High in each flank of a flooded pool robot sits a float that must lift at least 0.2 kg at 4 m depth; one shape has to serve left and right, 60,000 a year. On the left, with X forward from mid-wheelbase and Z up from the floor, it lies against the hull's wall, which leans out by 0.6 degrees and stands at Y 130.0 at Z 170, on two bosses 8.6 mm across and 15.5 mm high at X -59 and 51, Z 170, each with a screw and a washer 12 mm across. The side cover's inner face is at Y 151, curving in to 149 at Z 205; ribs end at Z 129, the deck closes the space at Z 214, and screw bosses 9 mm wide hang down to Z 197.5 at X -165, -35 and 95, as far out as Y 137. The cover's own bosses stand at X -110, Z 170 and X 105, Z 160.

Closed-cell foam gives lift without a shell that could leak, and blowing it in a shut mould gives a skin and finished holes.

The block is 184 x 77 x 18 mm, about 0.24 litres after its cuts, so it displaces 0.24 kg of water; its own weight and its squeeze at 4 m take some of that, to be tested. It fills the height between ribs and deck and ends short of the outer two hanging bosses. The middle boss needs a notch, 11 mm wide and 12 mm deep. On the other flank that boss falls on the other side of the float's middle, so I cut two notches, 31 mm to either side, and one shape fits both.

The washers tighten on the hull's bosses, not on the foam: their recesses leave 15.3 mm of foam against the 15.5 mm bosses. As drawn, the float is therefore 0.2 mm loose. Before it is made, the recesses must become 0.5 mm shallower, to leave 15.8 mm of foam and a squeeze of 0.3 mm. Sides and holes are drafted, and the outer edge is rounded by 3 mm.

CAD program (build123d, mm):

```python
"""Side float, drawn flat about its own middle: z = 0 is its back, on the hull's wall, Z points out of the robot and Y up.

X points to the rear on the left flank, and forward on the right.
"""

import math
from build123d import *

SIDES = (1, -1)  # left, right
BOSS_D = 8.6
DECK_SCREWS = [(x, side * 133) for x in (-165, -35, 95) for side in SIDES]
SIDE_FLOAT = (184, 77, 18, 110)
FLOAT_SEAT = 15
SIDE_FLOAT_X = -4


def spot(axis, u, v, h):
    """The point (u, v) of a sketch that lies across the axis at h."""
    return Vector({"x": (h, u, v), "y": (u, h, v), "z": (u, v, h)}[axis])


def rounded(corners, radii):
    """A closed outline through the corners, each rounded by its radius."""
    ends, arcs = [], []
    for a, b, c, r in zip(corners[-1:] + corners[:-1], corners, corners[1:] + corners[:1], radii):
        u, v = (a - b).normalized(), (c - b).normalized()
        half = math.radians(u.get_angle(v)) / 2
        reach = r / math.tan(half) if r else 0
        ends.append((b + u * reach, b + v * reach))
        arcs.append([Edge.make_three_point_arc(ends[-1][0], b + (u + v).normalized() * (r / math.sin(half) - r), ends[-1][1])] if r else [])
    return Wire([e for arc, a, b in zip(arcs, ends, ends[1:] + ends[:1]) for e in (*arc, Edge.make_line(a[1], b[0]))])


def inset(points, by):
    """The polygon with each side moved inward; also +1 for each outside corner and -1 for each inside one."""
    p = [Vector(q[0], q[1]) for q in points]
    turn = math.copysign(1, sum(a.cross(b).Z for a, b in zip(p, p[1:] + p[:1])))
    normals = [Vector(0, 0, turn).cross((b - a).normalized()) for a, b in zip(p, p[1:] + p[:1])]
    pairs = list(zip(normals[-1:] + normals[:-1], normals))
    moved = [b + (m + n) * (by / (1 + m.dot(n))) for b, (m, n) in zip(p, pairs)]
    return [(b.X, b.Y) for b in moved], [math.copysign(1, m.cross(n).Z * turn) for m, n in pairs]


def prism(axis, points, start, end, radius=0, draft=0, less=0, true_at=None):
    """An outline (u, v) or (u, v, radius), made smaller by less, drawn along the axis. It narrows toward end by draft and has its size at true_at."""
    radii = [p[2] if len(p) > 2 else radius for p in points]
    radii = [max(r - less * way, 0.5) if r else 0 for r, way in zip(radii, inset(points, 0)[1])]
    slope = math.copysign(1, end - start) * math.tan(math.radians(draft))
    wires = [rounded([spot(axis, *p, h) for p in inset(points, less + slope * (h - (start if true_at is None else true_at)))[0]], radii) for h in (start, end)]
    return Solid.make_loft(wires, ruled=True) if draft else Solid.extrude(Face(wires[0]), spot(axis, 0, 0, end - start))


def oblong(x0, x1, half, radius):
    return [(x0, -half, radius), (x1, -half, radius), (x1, half, radius), (x0, half, radius)]


def peg(axis, u, v, start, end, d, draft=0):
    """A round boss, pin or hole, d across at start, that widens toward end by draft."""
    plane, length = Plane(spot(axis, u, v, start), z_dir=spot(axis, 0, 0, end - start)), abs(end - start)
    if not draft:
        return Solid.make_cylinder(d / 2, length, plane)
    return Solid.make_cone(d / 2, d / 2 + length * math.tan(math.radians(draft)), length, plane)


def foam_block(length, width, height, pitch, wings=None, notches=()):
    """Closed-cell foam on two bosses; the recesses leave 0.3 more than FLOAT_SEAT under the washers."""
    with BuildPart() as foam:
        add(prism("z", oblong(-length / 2, length / 2, width / 2, 8), 0, height, draft=2))
        fillet(foam.faces().sort_by(Axis.Z)[-1].edges(), 3)
        if wings:
            add(prism("z", oblong(-wings[0] / 2, wings[0] / 2, wings[1] / 2, 8), 0, wings[2], draft=2))
        for notch in notches:
            add(prism("z", notch, -1, height + 1, radius=2, draft=-2), mode=Mode.SUBTRACT)
        with GridLocations(pitch, 0, 2, 1):
            add([peg("z", 0, 0, FLOAT_SEAT + 1, -1, BOSS_D, 1.5), peg("z", 0, 0, FLOAT_SEAT + 0.3, height + 1, 13, 1.5)], mode=Mode.SUBTRACT)
    return foam.part


# Behind each side panel, notched for a boss of the deck's screws
at = SIDE_FLOAT_X - DECK_SCREWS[2][0]

result = foam_block(*SIDE_FLOAT, notches=[[(x - 5.5, 26.5), (x + 5.5, 26.5), (x + 5.5, 45), (x - 5.5, 45)] for x in (-at, at)])
```
